In a two-stage rotary vane pump this plate lies between the frame and the second stage. It closes that stage, carries the shaft and feeds the oil. Coordinates are from the shaft axis, seen from the frame, y up.
- Shaft: hardened steel, 9.97 diameter, 1,400 rpm, up to 14 N sideways in this plate. A clip of 16 diameter on the frame side bears on the plate with about 8 N.
- Stage side: a steel rotor of 29.92 diameter with 0.05 end play, in a bore of 34 centred at (0, -2).
- Frame side: a lip-seal room of 22 diameter round the shaft, and a 6 mm inlet duct at (-10, 21), sealed by an O-ring in a 10 mm recess.
- Four M4 tie bolts on a 52 circle at 45°; two 4 mm dowels at (±25, -6) that fix its place. The stack is 60 across and stands in oil.
- Seal, bearing and rotor face all need oil from the bath, the last only a trace.
- 4,000 a year.

One plate has to be bearing, sealing face and oil gallery. Grey iron does all three: it grinds flat and runs well against hardened steel in oil, so the shaft turns directly in a 10 mm bore. The load of 14 N on 10 x 7 mm is about 0.2 MPa, and no bush is needed. I cut the plate from round bar and ream the dowel holes to 4.02 in the set-up that bores the bearing, so the shaft's place follows from the dowels.

Oil enters through a groove on the frame side, 4 wide and 1.5 deep, from the rim to within 7 mm of the axis. It runs past the edge of the clip into the seal room, and so reaches lip and bearing. A 1 mm hole at x = 11 leads from the groove to the rotor's face. The hole itself would pass too much; the rotor covers it, and the small gap there does the metering. The inlet duct goes straight through at 6 mm.

The part in OpenSCAD (millimetres):

```openscad
// Inner plate.

$fn = 96;
eps = 0.01;

INLET_X = -10;
PORT_D = 6;
PORT = [INLET_X, 21];
STACK_D = 60;
PLATE_T = 7;
TIE_BOLTS = 52;
TIE_HOLE = 4.5;
DOWELS = [[-25, -6], [25, -6]];
DOWEL_D = 4;
DOWEL_HOLE = DOWEL_D + 0.02;  // the stack slides onto its m6 dowels by hand
JOURNAL = 10;
OIL_HOLE = 1;
OIL_HOLE_X = 11;
OIL_GROOVE_W = 4;
OIL_GROOVE_H = 1.5;
OIL_GROOVE_END = 9;

module plate_sketch() {
    difference() {
        circle(d = STACK_D, $fn = 192);
        for (angle = [45, 135, 225, 315])
            rotate(angle) translate([TIE_BOLTS / 2, 0]) circle(d = TIE_HOLE);
        for (place = DOWELS)
            translate(place) circle(d = DOWEL_HOLE);
        circle(d = JOURNAL);
        translate(PORT) circle(d = PORT_D);
        translate([OIL_HOLE_X, 0]) circle(d = OIL_HOLE);  // the gap at the second rotor's face meters its oil
    }
}

// A round-ended track between two places.
module channel(a, b, width) {
    hull()
        for (place = [a, b])
            translate(place) circle(d = width);
}

difference() {
    linear_extrude(PLATE_T) plate_sketch();
    translate([0, 0, PLATE_T - OIL_GROOVE_H])
        linear_extrude(OIL_GROOVE_H + eps)
            channel([OIL_GROOVE_END, 0], [STACK_D / 2, 0], OIL_GROOVE_W);  // leads oil to that hole, the bearing and the lip seal
}
```
